Needed: the output-end ring of a robot reducer's housing, 4,000 a year. It holds the shaft seal and gives access to the oil behind it. z is measured up from the open end.

- Lip seal 170 × 190 × 13, pressed in from below.
- The hardened ring on top seats at z 35. Its collar is 185.84 across and hangs down 2.5 mm. The joint is oil-tight and that ring's face is flat.
- On a 214 circle: eighteen M8 screws pass right through, every 20° from 0°. Four M6 × 50 screws enter from below at 50°, 130°, 230° and 310°, into threads that start at z 47.5. Two 6 mm dowels reach 8.75 mm down from the top at 90° and 290°.
- An M10×1 plug with a 14 mm collar drains the space above the seal, at 250°. With its washer the head is 4 mm high and must not stand proud.
- Outside no more than 235 across.

Nothing rolls on this ring, so plain C45 will do, forged as a ring, turned from both ends and drilled. Only the outer wall is painted.

The seal's 190 bore is 17 deep and ends on a 2 mm shoulder, so the 13 mm seal stops 4 mm inside the open end. Above it the bore is 186 and takes the collar with 0.16 play. A face groove 1.5 deep on a 195 circle holds a 2 mm O-ring against the flat ring above.

The M6 heads sit in counterbores 7 deep. That hides them and leaves 9.5 mm of screw in the thread. The drain port is at z 26.5, between seal and collar. It falls midway between two M8 holes, and its spot face is 4.5 deep, so the plug's 4 mm head stays inside the wall. The outside is 230 at the foot and 229 above.

The model, in CadQuery:

```python
"""Seal housing."""

import math
import cadquery as cq

LEAD = 0.5  # chamfer on pilots, bores and handled edges
BREAK = 0.3  # chamfer on small edges and hole mouths
M6_CLEAR = 6.6  # clearance hole
M8_CLEAR = 9
M10_FINE_D, M10_FINE_CORE = 10, 9  # core: tap drill
HOUSING_D = 230
SEAL_HOUSING_H, FOOT_H, WAIST_D = 35, 12, 229
RIM_EDGE = 1
PILOT_D = 186
BOLT_CIRCLE, BOLT_HOLES = 214, 18
PORT_ANGLE = 250
TIE_ANGLES = (50, 130, 230, 310)
TIE_BORE_DEPTH = 7
DOWEL_ANGLES = (90, 290)
DOWEL_D = 6
DOWEL_DEPTH = 9.5
DOWEL_PLAY = 0.1
PORT_THREAD_L = 10
FACE_GROOVE_CIRCLE = 195
FACE_GROOVE_W = 3
FACE_GROOVE_DEPTH = 1.5
SEAL_OD = 190
SEAL_DEPTH = 17
PORT_Z, PORT_SPOT_D, PORT_SPOT_DEPTH = 26.5, 15, 4.5  # port for a DIN 908 plug
M6_BORE_D = 11


def polar(radius, angle):
    return radius * math.cos(math.radians(angle)), radius * math.sin(math.radians(angle))


def on_circle(circle, angles):
    """Points on a circle of this diameter."""
    return [polar(circle / 2, angle) for angle in angles]


TIE_POINTS = on_circle(BOLT_CIRCLE, TIE_ANGLES)
DOWEL_POINTS = on_circle(BOLT_CIRCLE, DOWEL_ANGLES)
PORT_PLANE = cq.Plane(
    origin=(*polar(WAIST_D / 2 - PORT_SPOT_DEPTH, PORT_ANGLE), PORT_Z),
    xDir=(0, 0, 1),
    normal=(*polar(1, PORT_ANGLE), 0),
)

top = SEAL_HOUSING_H
housing = (
    cq.Workplane("XZ")
    .polyline([
        (SEAL_OD / 2 + RIM_EDGE, 0),
        (HOUSING_D / 2 - RIM_EDGE, 0),
        (HOUSING_D / 2, RIM_EDGE),
        (HOUSING_D / 2, FOOT_H),
        (WAIST_D / 2, FOOT_H + LEAD),
        (WAIST_D / 2, top - BREAK),
        (WAIST_D / 2 - BREAK, top),
        (PILOT_D / 2 + LEAD, top),
        (PILOT_D / 2, top - LEAD),
        (PILOT_D / 2, SEAL_DEPTH + LEAD),
        (PILOT_D / 2 + LEAD, SEAL_DEPTH),
        (SEAL_OD / 2, SEAL_DEPTH),
        (SEAL_OD / 2, RIM_EDGE),
    ])
    .close()
    .revolve(360, (0, 0, 0), (0, 1, 0))
)

# O-ring groove
housing = (
    housing.faces(">Z").workplane(origin=(0, 0, top))
    .circle((FACE_GROOVE_CIRCLE + FACE_GROOVE_W) / 2)
    .circle((FACE_GROOVE_CIRCLE - FACE_GROOVE_W) / 2)
    .cutBlind(-FACE_GROOVE_DEPTH)
)

housing = (
    housing.faces("<Z").workplane(origin=(0, 0, 0))
    .polarArray(BOLT_CIRCLE / 2, 0, 360, BOLT_HOLES)
    .cskHole(M8_CLEAR, M8_CLEAR + 2 * BREAK, 90)
)
housing = (
    housing.faces("<Z").workplane(origin=(0, 0, 0))
    .pushPoints(TIE_POINTS)
    .cboreHole(M6_CLEAR, M6_BORE_D, TIE_BORE_DEPTH)
)
housing = (
    housing.faces(">Z").workplane(origin=(0, 0, top))
    .pushPoints(DOWEL_POINTS)
    .cskHole(DOWEL_D + DOWEL_PLAY, DOWEL_D + DOWEL_PLAY + 2 * BREAK, 90, DOWEL_DEPTH)
)

# oil port
housing = housing.cut(cq.Workplane(PORT_PLANE).circle(PORT_SPOT_D / 2).extrude(PORT_SPOT_DEPTH))
housing = (
    housing.copyWorkplane(cq.Workplane(PORT_PLANE))
    .pushPoints([(0, 0)])
    .cboreHole(M10_FINE_CORE, M10_FINE_D, PORT_THREAD_L, (WAIST_D - PILOT_D) / 2)
)

result = housing
```
